A film spool in a buoy rides on an aluminium spindle that sticks out from a plate. A small worm gearmotor behind the plate turns it. Its gearbox shouldn't carry the spool's side load alone, so the spindle needs a bearing in the plate.

- Plate: aluminium, 4 mm thick, with a reamed 14 mm hole. The motor's face lies flat on the back, and the spindle's 16 mm shoulder turns 0.25 mm off the front.
- Spindle neck: 9.82 mm, ending 0.25 mm short of the plate's back.
- Load: allow 50 N radially at the bearing.
- Motion: 5 rpm, a few seconds a day. No lubrication for years.
- Damp air, with frost in winter.
- 40 a year.

At 5 rpm for seconds a day wear is negligible; what counts is running dry and not corroding. Acetal does both against aluminium.

The bush is a plain ring, turned, reamed and parted off. It is exactly 4 mm long, because the motor sits against one side and the shoulder passes close to the other, so there is no room for a flange. The outside is 14.06 mm, a light press of 0.06 in the hole, with a 0.3 mm chamfer to start it.

The bore is 10 mm, 0.18 over the neck. That is loose for a bearing, but pressing in and frost both close the ring a little. With 50 N on 9.82 x 3.75 mm the pressure is 1.4 MPa, low for acetal.

The part in OpenSCAD (millimetres):

```openscad
// Capstan bush.

$fn = 96;

PLATE_T = 4;
RUN = 0.06;  // press in the plate's hole, added to the bush's outside
CAPSTAN_NECK = 10;
CAPSTAN_BUSH = 14;
CHAMFER = 0.3;

module bush() {
    r_in = CAPSTAN_NECK / 2;
    r_out = (CAPSTAN_BUSH + RUN) / 2;

    rotate_extrude()
        polygon([
            [r_in, 0],
            [r_out - CHAMFER, 0],
            [r_out, CHAMFER],
            [r_out, PLATE_T],
            [r_in, PLATE_T]
        ]);
}

bush();
```
